- Holds the airspeed probe in the tip of a drone's nose and closes the fuselage there.
- Datum: centre of the nose's front face; z forward.
- Nose: round front face, 22 mm across, with a 14.3 mm hole through 12 mm of nylon behind it.
- Probe: aluminium tube, 6 mm outside, from z -22 to +70, with its static ports at z 50. It has to point straight ahead.
- Keep everything behind z 25: air slows and its pressure rises ahead of a blunt body, which would falsify the reading at the static ports.
- The air load is under 1 N, but hands and cases will knock the probe.
- Rain and sun; 60 a year.

Everything here is round and must share one axis, so I turn it from aluminium bar. The probe's direction then comes from the bore and not from whoever glues it.

A 14 mm shank, 12 mm long, fills the hole in the nose and leaves 0.15 mm of epoxy all round. The shoulder in front is 22 mm across, flush with the nose. It sets the depth and takes a push from ahead on a ring 4 mm wide.

From there the cone narrows to 9 mm at z 16, which leaves 34 mm of plain tube between it and the static ports ahead. The bore is 6.1 mm and runs through all 28 mm, so a sideways knock on the probe is spread over a long bond. At the tip 1.45 mm of wall remains. Bare 6061 stands the weather.

CAD program (FreeCAD, mm):

```python
"""Probe cone."""

import FreeCAD as App
import Part
from FreeCAD import Vector

FUSELAGE = [
    (-600, 11, 180, 202, 191), (-580, 28, 167, 216, 191), (-540, 53, 149, 235, 193), (-500, 73, 137, 251, 197),
    (-450, 92, 126, 268, 202), (-380, 110, 118, 291, 211), (-300, 122, 117, 315, 221), (-220, 128, 118, 337, 229),
    (-130, 127, 120, 353, 236), (-50, 124, 124, 356, 241), (60, 117, 133, 352, 246), (200, 103, 156, 343, 254),
    (350, 84, 188, 334, 265), (460, 70, 211, 329, 273), (650, 54, 238, 325, 283), (820, 45, 251, 323, 288),
    (930, 41, 257, 322, 290), (1020, 37, 261, 321, 291)]
PROBE_D, CONE_LENGTH, CONE_LAND, CONE_TIP_D, CONE_SHANK_D, CONE_SHANK = 6, 16, 1, 9, 14, 12
CONE_D, CONE_BORE = 2 * FUSELAGE[0][1], PROBE_D + 0.1


def turned(*points):
    """A body of revolution about z, from its (radius, z) outline."""
    outline = [Vector(x, 0, z) for x, z in points]
    half = Part.Face(Part.makePolygon(outline + outline[:1]))
    return half.revolve(Vector(0, 0, 0), Vector(0, 0, 1), 360)


r, shank, bore = CONE_D / 2, CONE_SHANK_D / 2, CONE_BORE / 2
cone = turned((bore, -CONE_SHANK), (shank - 0.5, -CONE_SHANK), (shank, 0.5 - CONE_SHANK), (shank, 0), (r, 0), (r, CONE_LAND), (CONE_TIP_D / 2, CONE_LENGTH), (bore, CONE_LENGTH))

result = cone
Part.show(result)
```
